Four parallel links and an actuator raise a robot's tow gripper. Design the piece at their ends, which holds the gripper's guide rail. 100 a year.

Datum: the lower links' 10 mm pin; u rearward, z up. The links run outside, 74.4 apart. The upper pair turns on shoulder screws with M8 threads at (28, 44). The actuator's eye, 20 wide with a 10 mm pin, sits at (-47, 0) and pushes with up to 3,000 N when the hitch pulls 590 N. When the links hang plumb, the column's two plates stand 56 apart on either side of the actuator, and at the pin's height their rear edges are 13.5 ahead of it, and from 60 above it, 26 ahead.

The rail is size 20, 148 long, with three M6 threads in its underside, 60 apart. It leans 25 degrees, top forward. Its seat lies 28 behind the pin, measured square to it, and it runs from 50 below the pin to 98 above. The carriage is 44 wide. The gripper's slider has a heel, 8 high and 53.6 wide, starting 47.5 behind the pin; at its lowest it lies 51 to 59 below the pin, measured along the rail. Its travel of 70 up the rail must be stopped at both ends here.

Links, actuator and rail all meet within a hand's width at odd angles, so a welded piece would need machining all over anyway. I mill it from one block of 6061 in four set-ups, 72 wide to fit between the links.

An 8 mm spine carries the rail. The screws come through it from the front with countersunk heads, because the rail is tapped from below. Ribs on both sides leave a channel 45 wide, half a millimetre clear of the carriage on each side, and stiffen the spine.

A notch 78 long in these ribs takes the heel: 78 less 8 gives the 70 of travel, and the notch's ends are the stops, so no extra pieces are needed.

At the front a fork 40 wide holds the actuator's eye in a 20.5 gap. Its cheeks are 9.75 thick, and 3,000 N press on them with 15 MPa. The lower pin runs through the full width, which keeps both lower links in line.

CAD program (build123d, mm):

```python
"""Carrier, drawn with its rail upright.

The origin is on the lower links' pin at mid-width; y runs rearward, square to the rail, and z up along it.
In the robot the part is turned 25 degrees about x, top forward.
"""

import math
from build123d import *

CLEAR = {3: 3.4, 4: 4.5, 5: 5.5, 6: 6.6, 8: 9, 10: 11}
SUNK = 2.24  # ISO 10642 head over thread diameter
LEAD_IN = 0.5
BAR = 8
GAP = 56
LINK_L = 240
LINK_STOWED = -90
LINK_STEP = (28, 44)
LOW_TIP = (12, 82)
LIFT_FOOT_U = -35
PIN_D = 10
EYE_ROOM = 20.5
RAIL_TILT = 25
FLOAT = 70
RAIL = (20, 17.5, 148)
RAIL_PITCH = 60
RAIL_N = 28
RAIL_LOW = -50
SPINE_N, NOTCH_N, RIB_N, CHANNEL_W, LUG_R, FORK_R, FORK_W = 20, 47, 54, 45, 12, 11, 40
HEEL_T = 8


def cos(a):
    return math.cos(math.radians(a))


def sin(a):
    return math.sin(math.radians(a))


def moved(points, by):
    return [(x + by[0], y + by[1]) for x, y in points]


def polar(centre, r, angle):
    return centre[0] + r * cos(angle), centre[1] + r * sin(angle)


def swung(point, angle, about=(0, 0)):
    a, b = point[0] - about[0], point[1] - about[1]
    return about[0] + a * cos(angle) - b * sin(angle), about[1] + a * sin(angle) + b * cos(angle)


def off_rail(u, z):
    return swung((u - LOW_TIP[0], z - LOW_TIP[1]), -RAIL_TILT)


LOW_ROOT = polar(LOW_TIP, -LINK_L, LINK_STOWED)
HIGH_ROOT, HIGH_TIP = moved([LOW_ROOT, LOW_TIP], LINK_STEP)
LIFT_FOOT = (LIFT_FOOT_U, LOW_TIP[1])
CHEEK_OUT = GAP / 2 + BAR  # half the carrier's width
RAIL_S = RAIL_LOW + RAIL[2] / 2
RAIL_HOLES = [(0, RAIL_S + k * RAIL_PITCH) for k in (-1, 0, 1)]
DOWN = (Align.CENTER, Align.CENTER, Align.MAX)
CUT = Mode.SUBTRACT


def outline(*corners):
    """A polygon; a third number rounds that corner."""
    if sum(a[0] * b[1] - a[1] * b[0] for a, b in zip(corners, corners[1:] + corners[:1])) < 0:
        corners = corners[::-1]
    with BuildSketch(mode=Mode.PRIVATE) as shape:
        Polygon(*[c[:2] for c in corners], align=None)
        for c in corners:
            if len(c) > 2 and c[2]:
                fillet(shape.vertices().sort_by_distance((c[0], c[1], 0))[0], c[2])
    return shape.sketch


def block(x0, x1, y0, y1, z0, z1, mode=Mode.ADD):
    with Locations(((x0 + x1) / 2, (y0 + y1) / 2, (z0 + z1) / 2)):
        Box(abs(x1 - x0), abs(y1 - y0), abs(z1 - z0), mode=mode)


def seat(point, normal):
    """A place on a face, with z out of it."""
    return Plane(point, z_dir=normal).location


def bore(places, d, depth, mode=CUT):
    with Locations(*places):
        Cylinder(d / 2, depth, align=DOWN, mode=mode)


def countersunk(places, d, depth):
    with Locations(*places):
        CounterSinkHole(CLEAR[d] / 2, SUNK * d / 2, depth, 90)


def lead_in(places, d):
    """Chamfers the mouths of bores."""
    with Locations(*places):
        Cone(d / 2, d / 2 + LEAD_IN, LEAD_IN, align=DOWN, mode=CUT)


HEEL_S = (RAIL_LOW - 1 - HEEL_T, RAIL_LOW - 1)
NOTCH_S, FORK_AT = (HEEL_S[0], HEEL_S[1] + FLOAT), off_rail(*LIFT_FOOT)


def carrier_profile():
    low, top = NOTCH_S[0] - 7, RAIL_LOW + RAIL[2]
    return outline((-LUG_R, LUG_R, LUG_R - 0.5), (-LUG_R, -8, 9), (SPINE_N, -23, 10.5), (SPINE_N, -45, 3), (NOTCH_N - 1, low, 3), (RIB_N, low, 1), (RIB_N, 45, 20),
                   (RAIL_N + 6, top, 3), (SPINE_N, top, 4), (SPINE_N, LUG_R, 10.5))


def fork_profile():
    n, s = FORK_AT
    with BuildSketch(mode=Mode.PRIVATE) as fork:
        with Locations(FORK_AT):
            Circle(FORK_R)
        add(outline(polar(FORK_AT, FORK_R, -90 - RAIL_TILT), (4, -15.5), (SPINE_N + 1, 0), (SPINE_N + 1, s + FORK_R + 16), (SPINE_N, s + FORK_R + 16), (SPINE_N, s + FORK_R, 10.5), (n, s + FORK_R)))
    return fork.sketch


# Hangs on the four links and holds the rail; its fork takes the actuator's eye, and the ends of the notch in its ribs stop the float
with BuildPart() as carrier:
    extrude(Plane.YZ * carrier_profile(), CHEEK_OUT, both=True)
    extrude(Plane.YZ * fork_profile(), FORK_W / 2, both=True)
    for at, half in (((0, 0), CHEEK_OUT), (FORK_AT, FORK_W / 2)):
        bore([seat((half, *at), (1, 0, 0))], PIN_D, 2 * half)
        lead_in([seat((s * half, *at), (s, 0, 0)) for s in (1, -1)], PIN_D)
    block(-EYE_ROOM / 2, EYE_ROOM / 2, FORK_AT[0] - FORK_R, SPINE_N, -RAIL[2], RAIL[2], CUT)
    block(-CHANNEL_W / 2, CHANNEL_W / 2, RAIL_N, RIB_N, -RAIL[2], RAIL[2], CUT)
    block(-CHEEK_OUT, CHEEK_OUT, NOTCH_N, RIB_N, *NOTCH_S, CUT)
    countersunk([seat((x, SPINE_N, s), (0, -1, 0)) for x, s in RAIL_HOLES], 6, RAIL_N - SPINE_N)
    bore([seat((CHEEK_OUT, *off_rail(*HIGH_TIP)), (1, 0, 0))], 8, 2 * CHEEK_OUT)

result = carrier.part
```
